Four of these hold a display module in the back of an instrument's bezel. The datum is the clamp's M3 screw hole in the bezel.

The bezel's back and the module's back are flush. The module's edge runs 7 mm from the hole, and the pocket round it begins at 6.7 mm. The module's back is free for at least 10 mm in from its edge. On the other side of the hole the bezel is flat for 15 mm.

Foam in front of the module and a firm finger on the screen push it backwards, with up to 20 N on one clamp. The clamp must come off with a hex key when a dealer changes the display. Indoor air, occasional disinfectant. 800 a year.

With both backs flush, a flat tab is enough and nothing needs bending. It is 19 x 14 mm, laser-cut from 1 mm stainless 304 and tumbled, so no edge scratches the module and no coating is needed.

From the screw hole the tab reaches 13 mm towards the module, which gives 6 mm of lap. It reaches 6 mm the other way, where it bears on the bezel.

The worst load is 20 N at the very tip. Across the 3.4 mm hole, 10.6 mm of width remains, so the stress is 20 x 13 / (10.6 x 1² / 6) = 147 MPa, below the roughly 205 MPa at which 304 yields. The corners are rounded to 2 mm.

The model, in build123d:

```python
"""Screen clamp."""

from build123d import *

SKIN = 1  # sheet thickness
THREADS = {2.5: (0.45, 2.05, 2.9), 3: (0.5, 2.5, 3.4), 4: (0.7, 3.3, 4.5), 5: (0.8, 4.2, 5.5)}  # pitch, tap drill, clearance hole


def span(x0, x1, y0, y1, radius=0, mode=Mode.ADD):
    """A rectangle between two pairs of limits."""
    with Locations(((x0 + x1) / 2, (y0 + y1) / 2)):
        if radius:
            RectangleRounded(abs(x1 - x0), abs(y1 - y0), radius, mode=mode)
        else:
            Rectangle(abs(x1 - x0), abs(y1 - y0), mode=mode)


with BuildPart() as part:
    with BuildSketch():
        span(-6, 13, -7, 7, 2)
        Circle(THREADS[3][2] / 2, mode=Mode.SUBTRACT)
    extrude(amount=SKIN)

result = part.part
```
